A hollow column carries a wafer robot's arm; it rises 300 mm and swings 330° through a 152 mm hole in the body's fixed top, which it must fill at every height but for a narrow gap. With the lift down and heights taken from the column's lower end, that top lies from 302 to 317 mm, its hole widened to 158 mm below 312 mm; a foot disc of 139.96 mm fills the lowest 12 mm and carries the column, with three radial M4 threads at 6 mm; a head with a spigot of 139.96 mm, 15 mm long, and a 150 mm flange rests on the upper end at 340 mm, with three more threads at 332 mm, both sets at 90°, 210° and 330°. A motor mount hanging inside reaches 67.8 mm from the axis, the load is 34 N m of torque and 45 N m of tilt, and 20 columns are built a year.

The column is also the body's gap seal, so its outside is a plain cylinder. At 150 mm it leaves a gap of 1 mm in the body's top. At full lift its lower end has risen to 300 mm, still 2 mm below that top, so the hole never opens.

It is turned inside and out from thick 6061-T6 tube, 160 mm outside and 130 mm inside, to a 6 mm wall, faced to 340 mm, bored at both ends and anodised. Tube bought at 150 mm and left as it comes won't do: it may be over 0.5 mm off on the radius, which is half the gap in the body's top and half the width of the shoulder below. The 138 mm inside clears the motor mount by 1.2 mm. The end bores, 140 mm, centre foot and head with 0.04 mm of play. The lower one is 12 mm deep, so its shoulder stands on the foot; the upper one is 16 mm deep for a 15 mm spigot, so the head rests on the tube's end and nowhere else.

The lower screw holes are only 6 mm from the end. At full lift the screw heads then stay in the widened part of the hole.

Stress is slight: 45 N m on the 5 mm wall at the ends gives 45 000 / 79 900 = 0.6 MPa.

The model, in CadQuery:

```python
"""Mast. Its axis is z, and its lower end, from which the brief takes heights, lies at z = 420."""

import math
import cadquery as cq

LEAD_IN = 0.5  # chamfer at the mouths of the end bores
SWING_Z = 400
REACH_Z = 765
GEAR_OUT = 20
MAST_D = 150
MAST_WALL = 5
MAST_ZS = (SWING_Z + GEAR_OUT, REACH_Z - 5)
MAST_SCREW_ZS, MAST_SCREW_ANGLES = (MAST_ZS[0] + 6, MAST_ZS[1] - 8), (90, 210, 330)


def polar(radius, angle):
    return (radius * math.cos(math.radians(angle)), radius * math.sin(math.radians(angle)))


def mast_bore():
    """The tube is bored at both ends, and stands on the foot by the shoulder."""
    r, (low, top) = MAST_D / 2 - MAST_WALL, MAST_ZS
    return [
        (r + LEAD_IN, low),
        (r, low + LEAD_IN),
        (r, low + 12),
        (r - 1, low + 12),
        (r - 1, top - 16),
        (r, top - 16),
        (r, top - LEAD_IN),
        (r + LEAD_IN, top),
    ]


mast = (
    cq.Workplane("XZ")
    .polyline(mast_bore() + [(MAST_D / 2, z) for z in MAST_ZS[::-1]])
    .close()
    .revolve(360, (0, 0), (0, 1))
)

for angle in MAST_SCREW_ANGLES:
    screws = (
        cq.Workplane(cq.Plane(origin=(0, 0, 0), xDir=(0, 0, 1), normal=(*polar(1, angle), 0)))
        .pushPoints([(z, 0) for z in MAST_SCREW_ZS])
        .circle(4.5 / 2)
        .extrude(MAST_D)
    )
    mast = mast.cut(screws)

result = mast
```
